Spinning brushes throw water outward, and this part closes the gap between the brush deck's rim and the floor. Two of them surround the deck, each covering one half up to the robot's midplane; that makes 1,600 a year. The rim's outer face is an arc of 135 mm radius about a brush axis 128 mm from the midplane, continued by straight sides to the midplane. With new brushes it stands from 36 to 70 mm above the floor. It has five M5 threads 50 mm up: one on each straight side, 40 from the midplane, and three on the arc, at its outermost point and 19° to either side. A steel band outside will press the part against the rim. As the bristles wear, the deck sinks by up to 10 mm, and the part must not drag.

The skirt has to give way over sills and grit and spring back in water, so it is 3 mm natural rubber. It is cut flat on a steel-rule die, as a strip about 684 mm long and 54 high, and takes its curve when laid round the rim. The die makes strip and slots in one stroke.

New, it hangs from 60 mm down to 6 mm above the floor: low enough to catch spray, high enough not to wipe.

Wear decides the holes. Each is an upright slot, 5.5 mm wide, that reaches 10 mm down from the screw's first position. The screws are loosened, the skirt is pushed up by what the bristles have lost, and its top then reaches at most the rim's top, which by then has sunk with the deck from 70 to 60 mm.

Each half stops 0.25 mm short of the midplane, so the two ends meet without buckling.

The part in build123d (millimetres):

```python
"""Splash skirt."""

import math
from build123d import *

CUT, KEEP = Mode.SUBTRACT, Mode.INTERSECT
SIDES = (1, -1)  # front, rear
UP = (0, 0, 1)
FORE = (1, 0, 0)
LEFT = (0, 1, 0)
PLATE = 5
SHEET = 2
RUBBER = 3
CLEAR = {3: 3.4, 4: 4.5, 5: 5.5, 6: 6.6, 8: 9}  # ISO 273, medium
FLANK = 288.5
BRUSH_Y = 128
RIM_R = 130
DECK_R = RIM_R + PLATE + RUBBER + SHEET
SPLASH_SKIRT = (RIM_R + PLATE, RUBBER, (6, 60))
BAND_SCREW_Z, SEAM, SKIRT_RISE = 50, 0.5, 10  # the skirt is raised in its slots as the bristles wear
CLAMPED = RUBBER + SHEET


def sin(degrees):
    return math.sin(math.radians(degrees))


def cos(degrees):
    return math.cos(math.radians(degrees))


def about(half, middle=0):
    return (middle - half, middle + half)


def at(point, way=UP, across=None):
    """A place whose z points along way."""
    return Location(Plane(point, x_dir=across or (LEFT if abs(Vector(way).X) > 1e-6 and abs(Vector(way).Y) < 1e-6 else FORE if abs(Vector(way).X) < 1e-6 else UP), z_dir=way))


def outline(points, r=0, grow=0):
    """A polygon with round corners; a third number at a corner is its own radius."""
    with BuildSketch() as sketch:
        corners = [p[:2] for p in points]
        turn = sum(a[0] * b[1] - a[1] * b[0] for a, b in zip(corners, corners[1:] + corners[:1]))
        Polygon(*(corners if turn > 0 else corners[::-1]), align=None)
        for x, y, *own in points:
            if radius := own[0] if own else r:
                fillet(sketch.vertices().sort_by_distance((x, y, 0))[0], radius)
        if grow:
            offset(amount=grow, kind=Kind.INTERSECTION)
    return sketch.sketch


def rectangle(xs, ys, r=0):
    return outline([(xs[0], ys[0]), (xs[1], ys[0]), (xs[1], ys[1]), (xs[0], ys[1])], r)


def along_z(sketch, zs, mode=Mode.ADD):
    extrude(Plane.XY.offset(zs[0]) * sketch, zs[1] - zs[0], dir=UP, mode=mode)


def slots(places, d, travel, depth):
    """Slots along the x of each place, in which a screw can move from one end of travel to the other."""
    with BuildSketch() as sketch:
        with Locations((sum(travel) / 2, 0)):
            SlotCenterToCenter(travel[1] - travel[0], d)
    extrude([place * Pos(0, 0, -depth) * sketch.sketch.face() for place in places], depth + 1, mode=CUT)


BAND_SCREWS = [at((DECK_R * cos(a), BRUSH_Y + DECK_R * sin(a), BAND_SCREW_Z), (cos(a), sin(a), 0), UP) for a in (71, 90, 109)]
BAND_SCREWS += [at((side * DECK_R, 40, BAND_SCREW_Z), (side, 0, 0), UP) for side in SIDES]


def half_hoop(r, t, zs):
    """Half of the wall that runs round the deck, r on its inside."""
    with BuildSketch() as sketch:
        SlotCenterToCenter(2 * BRUSH_Y, 2 * (r + t), rotation=90)
        SlotCenterToCenter(2 * BRUSH_Y, 2 * r, rotation=90, mode=CUT)
        add(rectangle(about(FLANK), (SEAM / 2, FLANK)), mode=KEEP)
    along_z(sketch.sketch, zs)


with BuildPart() as part:
    half_hoop(*SPLASH_SKIRT)
    slots(BAND_SCREWS, CLEAR[5], (-SKIRT_RISE, 0), 2 * CLAMPED)

result = part.part
```
